- The turning half of a hand coffee grinder's burr set. It draws beans down, cracks them and grinds them.
- Datum: lower face of the fixed ring burr, z = 0. Ring tooth tips are 31 mm across there, 26 mm at z = 5 and 30 mm at z = 17. The ring has 36 fine teeth on nine coarse ribs.
- The cone slides 1 mm up from its middle position, where it must just touch the ring, and 1 mm down, where the gap must exceed 0.8 mm.
- It turns clockwise seen from above.
- Shaft: 7.98 mm round down to z = 14, then 5.9 mm across flats to z = 6.3, then an M5 stud. A washer of 10 × 1 mm and a nut 8 mm across flats and 6.2 mm high clamp the cone from below, the washer bearing at z = 6.
- A spring 11 mm across presses on the top face at z = 18.
- Torque: 1 N m running, 4 N m at a jam.
- Food contact, brushed clean. 50,000 a year.

Two jobs share one piece: a coarse screw above to feed, and fine teeth below to cut. Stainless 420 powder is moulded to this shape and hardened, since cutting the skewed teeth singly would be slow at this volume. Slides form the screw's flutes.

The screw has four lobes, 21 mm across, twisted 60° left-handed over 12 mm. Turned clockwise, their steep faces lead and overhang, so they push beans down. The core stays wide enough at the top to carry the spring.

Below are 30 skewed saw teeth, 32.4 mm across at the base. Their flank loses about 0.6 mm of radius per millimetre of height, so 2 mm of travel opens a gap of about 1.0 mm, measured square to the teeth.

The bore's top 4 mm is ground to 8 mm and centres on the shaft's round. Flats below it drive. A tapered recess 9 mm deep hides washer and nut.

The part in FreeCAD (millimetres):

```python
"""Cone burr, drawn up from its own lower face, which lies at the brief's z = -3 in the middle position. A feed screw over fine teeth. Turned clockwise, the lobes' steep faces lead, and overhang so that they drive beans down."""

from math import cos, degrees, radians, sin, sqrt, tan

import FreeCAD as App
import Part
from FreeCAD import Vector

DRAFT = 0.5
PLAY = 0.1
CONE_TEETH = 30
TOOTH_FACE = 35
CONE_H = 21
CONE_RECESS = 9
CONE_PILOT = 4
CONE_ROWS = [(0, 16.2, 0.4, 0, 0), (1, 16.15, 0.4, 0, 0), (7, 12.5, 0.9, 0, -8), (CONE_RECESS, 11.7, 1, 0, -10)]
LOBES, LOBE_R, LOBE_ROOT_R, LOBE_LAND, LOBE_TWIST, FLUTE_RUN_OUT = 4, 10.5, 6.3, 6, -60, 7
THREAD_D = 8
FLATS = 6
EDGE_BREAK = 0.3


def lean(height, angle=DRAFT):
    return height * tan(radians(angle))


def polar(radius, angle, z):
    return Vector(radius * cos(radians(angle)), radius * sin(radians(angle)), z)


def keyhole(z, d=THREAD_D + PLAY, flats=FLATS):
    """A double-D; without sizes, the hole that slides on the shaft's flats."""
    x, y = sqrt(d**2 - flats**2) / 2, flats / 2
    a, b, c, e = Vector(-x, -y, z), Vector(x, -y, z), Vector(x, y, z), Vector(-x, y, z)
    return Part.Wire(
        [
            Part.LineSegment(a, b).toShape(),
            Part.Arc(b, Vector(d / 2, 0, z), c).toShape(),
            Part.LineSegment(c, e).toShape(),
            Part.Arc(e, Vector(-d / 2, 0, z), a).toShape(),
        ]
    )


def burr_teeth(rows, count, side, group=1):
    """Saw teeth, every group of them on one coarse rib. Their steep faces look anticlockwise in the ring (side 1), clockwise on the cone (-1)."""
    sections = []
    for z, tip, fine_depth, coarse_depth, twist in rows:
        points = []
        for k in range(count):
            crest = coarse_depth * (-k % group) / group
            root = coarse_depth * (group - k % group - 0.5) / group + fine_depth
            face = degrees(lean(root - crest, TOOTH_FACE) / tip)
            points += [polar(tip + side * depth, twist + side * (k * 360 / count + back), z) for depth, back in ((crest, 0), (root, face))]
        points = points[::side]
        sections.append(Part.makePolygon(points + points[:1]))
    return Part.makeLoft(sections, True, True)


def bulge(start, end, radius):
    """An arc that bows out to the right of the way from start to end."""
    chord = end - start
    sagitta = radius - sqrt(radius**2 - (chord.Length / 2) ** 2)
    middle = (start + end) * 0.5 + Vector(chord.y, -chord.x, 0) * (sagitta / chord.Length)
    return Part.Arc(start, middle, end).toShape()


def twisted(sketch):
    """The sketch, screwed up the cone's feed section on a left-hand helix; the first flute looks along +x."""
    height = CONE_H - CONE_RECESS
    spine = Part.makePolygon([Vector(0, 0, CONE_RECESS), Vector(0, 0, CONE_H)])
    helix = Part.makeHelix(height * 360 / abs(LOBE_TWIST), height, 1, 0, LOBE_TWIST < 0)
    helix.translate(Vector(0, 0, CONE_RECESS))
    sweep = Part.BRepOffsetAPI.MakePipeShell(spine)
    sweep.setAuxiliarySpine(helix, True, 0)
    sweep.add(sketch)
    sweep.build()
    sweep.makeSolid()
    screw = sweep.shape()
    screw.rotate(Vector(0, 0, 0), Vector(0, 0, 1), -(360 / LOBES + LOBE_TWIST) / 2)
    return screw


pitch = 360 // LOBES
edges = []
root = polar(LOBE_ROOT_R, -2 * LOBE_LAND, CONE_RECESS)
for start in range(0, 360, pitch):
    edge = polar(LOBE_R, start - LOBE_LAND / 2, CONE_RECESS)
    heel = polar(LOBE_R, start + LOBE_LAND / 2, CONE_RECESS)
    edges.append(Part.LineSegment(root, edge).toShape())
    root = polar(LOBE_ROOT_R, start + pitch - 2 * LOBE_LAND, CONE_RECESS)
    edges += [bulge(edge, heel, LOBE_R), bulge(heel, root, 1.5 * LOBE_R)]
lobes = Part.Wire(edges)

flute_floor = Part.makeCone(LOBE_R + PLAY, LOBE_ROOT_R - 0.5, FLUTE_RUN_OUT, Vector(0, 0, CONE_RECESS))
recess = Part.makeCone(12, 6, CONE_RECESS)  # room for the nut
# The mouth of the bore is ground 8 H7 and centres on the shaft's round; the flats below it drive
spread = 2 * lean(CONE_H, DRAFT / 2)
bore = Part.makeLoft(
    [
        keyhole(CONE_H - CONE_PILOT),
        keyhole(-CONE_PILOT, THREAD_D + PLAY + spread, FLATS + spread),
    ],
    True,
)
mouth = Part.makeCylinder(THREAD_D / 2, CONE_PILOT, Vector(0, 0, CONE_H - CONE_PILOT))
sink_r = THREAD_D / 2 + EDGE_BREAK
countersink = Part.makeCone(0, sink_r, sink_r, Vector(0, 0, CONE_H - sink_r))

burr = (
    burr_teeth(CONE_ROWS, CONE_TEETH, -1)
    .fuse(twisted(lobes))
    .fuse(flute_floor)
    .cut(recess)
    .cut(bore)
    .cut(mouth)
    .cut(countersink)
)

result = burr
Part.show(result)
```
